Three photoelectric sensors on each conveyor look across at passing cartons, and each needs a stand on top of the side beam's cover. Under the cover, the beam has two slots for M5 screws, 20 mm to either side of its middle; they are reached through a 50 mm wide window at two of the stands, and through two slots 36 mm long at the third. The sensor has two through holes for M3 screws, 25.4 mm apart, one above the other, and should look inward 48 mm above the cover. Its front may not pass the side belt's face, 53 mm inboard of the beam's middle. The fitter slides the stand along the beam to suit the site, and it must survive a knock from a hand. Yearly need: 30.

The stand must bridge a 50 mm window and be clamped through it, so its foot is 90 mm wide and rests on the cover at both edges. Two 5.5 mm holes, 40 mm apart, match the beam's slots. Loosening two screws lets it slide.

It is one laser-cut blank of 2 mm S355, bent and painted. The foot reaches back 30 mm, and the upright plate rises from its front edge. The sensor sits 28 mm inboard of the middle, centred at 48 mm height, on two M3 clinch nuts in 4.2 mm holes. The plate ends 45 mm inboard, so it stays 8 mm behind the belt's face.

Two tabs, 20 mm wide, are folded back at the top corners, and bring the height to 79 mm. A 10 mm hole lies beside the sensor.

The model, in build123d:

```python
"""Sensor upstand."""

from build123d import *

RIGHT = (1, 0, 0)
BACK = (0, 1, 0)
UP = (0, 0, 1)
DOWN = (0, 0, -1)
BOTH = (-1, 1)
STANDING = (Align.CENTER, Align.CENTER, Align.MIN)
CUT = Mode.SUBTRACT
CLEAR = {3: 3.4, 4: 4.5, 5: 5.5, 6: 6.6, 8: 9, 10: 11}
CLINCH_D = 4.2  # hole for an M3 clinch nut
SHEET = 2
GRID = 40
SLOT = GRID / 2
SENSOR_HOLES = (-12.7, 12.7)
UPSTAND_W = 90
UPSTAND_H = 75
UPSTAND_SCREW = 18
UPSTAND_SENSOR = (28, 48)


def at(origin, z=UP, x=None, side=1):
    """A place with its Z and X directions; side -1 gives its twin on the left."""
    flip = lambda v: Vector(side * Vector(v).X, Vector(v).Y, Vector(v).Z)
    x = x or (BACK if abs(Vector(z).X) > 0.7 else RIGHT)
    across = Vector(x) - Vector(z) * Vector(x).dot(Vector(z))
    return Plane(flip(origin), flip(across), flip(z)).location


def block(x0, x1, y0, y1, z0, z1, mode=Mode.ADD):
    with Locations(((x0 + x1) / 2, (y0 + y1) / 2, (z0 + z1) / 2)):
        Box(abs(x1 - x0), abs(y1 - y0), abs(z1 - z0), mode=mode)


def boss(d, spots, length, way=UP, mode=Mode.ADD):
    with Locations(*[at(spot, way) for spot in spots]):
        Cylinder(d / 2, length, align=STANDING, mode=mode)


def drill(d, spots, depth, way=DOWN):
    boss(d, spots, depth, way, CUT)


def flange(a, b, out, fold, t, leg):
    """Bends a leg at right angles off the sheet's edge a-b, toward fold; the inside radius is one thickness."""
    with BuildSketch(Plane(a, out, Vector(out).cross(Vector(fold))), mode=Mode.PRIVATE) as section:
        with BuildLine():
            CenterArc((0, t), t, -90, 90)
            Polyline((t, t), (t, t + leg), (2 * t, t + leg), (2 * t, t))
            CenterArc((0, t), 2 * t, -90, 90)
            Line((0, -t), (0, 0))
        make_face()
    edge = Vector(b) - Vector(a)
    extrude(section.sketch, edge.length, dir=edge.normalized())


t, half = SHEET, UPSTAND_W / 2
with BuildPart() as part:
    block(-half, half, 0, t, 2 * t, UPSTAND_H)
    flange((-half, t, 2 * t), (half, t, 2 * t), DOWN, BACK, t, 26)
    for k in BOTH:
        flange((k * half, t, UPSTAND_H), (k * (half - 20), t, UPSTAND_H), UP, BACK, t, 26)
    drill(CLEAR[5], [(k * SLOT, UPSTAND_SCREW, 0) for k in BOTH], t, UP)
    drill(CLINCH_D, [(UPSTAND_SENSOR[0], 0, UPSTAND_SENSOR[1] + z) for z in SENSOR_HOLES], t, BACK)
    drill(10, [(14, 0, UPSTAND_SENSOR[1])], t, BACK)

result = part.part
```
